Six copper fingers grip a plug pin, but copper relaxes when it runs hot. Design the spring that keeps them pressed inward. Three of these springs share one seat, so 60,000 are needed a year.

The seat is 11.0 mm in diameter and 8.5 mm long, from a shoulder to the fingers' free ends. Slits 0.8 mm wide separate the fingers every 60 degrees. A fixed hood with a 13.0 mm bore surrounds them. When the pin enters, each finger moves outward by about 0.25 mm at its tip, and must still have that freedom. The three springs together should give every finger at least 20 N with the pin in. They are pushed on over the free ends and can't be reached afterwards.

A split ring can be pushed over the finger ends and opens with them, which a closed band can't do. It is coiled from flat 301 stainless spring wire, because this steel holds its force at temperatures where copper creeps.

Each ring is 2.5 mm wide, so three take 7.5 of the 8.5 mm seat. At 0.5 mm thick it leaves about 0.5 mm to the hood, twice what the fingers need. The ring covers 340 degrees; its gap of about 2 mm lies over a slit. A ring coiled round bears mostly at its ends and opposite the gap, and hardly on the two fingers at its sides. The three gaps are therefore set 120 degrees apart, so that each finger is pressed by two of the rings.

It is drawn as fitted, with a 10.96 mm bore. Free, it is coiled about 0.5 mm under its seat, and that difference makes the force. The 20 N a finger is to be tested.

The part in build123d (millimetres):

```python
"""Contact spring. Its gap lies toward +x, over a slit."""

from build123d import *

TIP_D = 11
SPRING_W = 2.5
SPRING_T = 0.5
SPRING_BORE = TIP_D - 0.04  # sprung onto the fingers
SPRING_ARC = 340

with BuildPart() as spring:
    with BuildSketch(Plane.XZ.rotated((0, 0, 180 - SPRING_ARC / 2))):
        with Locations((SPRING_BORE / 2, 0)):
            Rectangle(SPRING_T, SPRING_W, align=Align.MIN)
    revolve(axis=Axis.Z, revolution_arc=SPRING_ARC)

result = spring.part
```
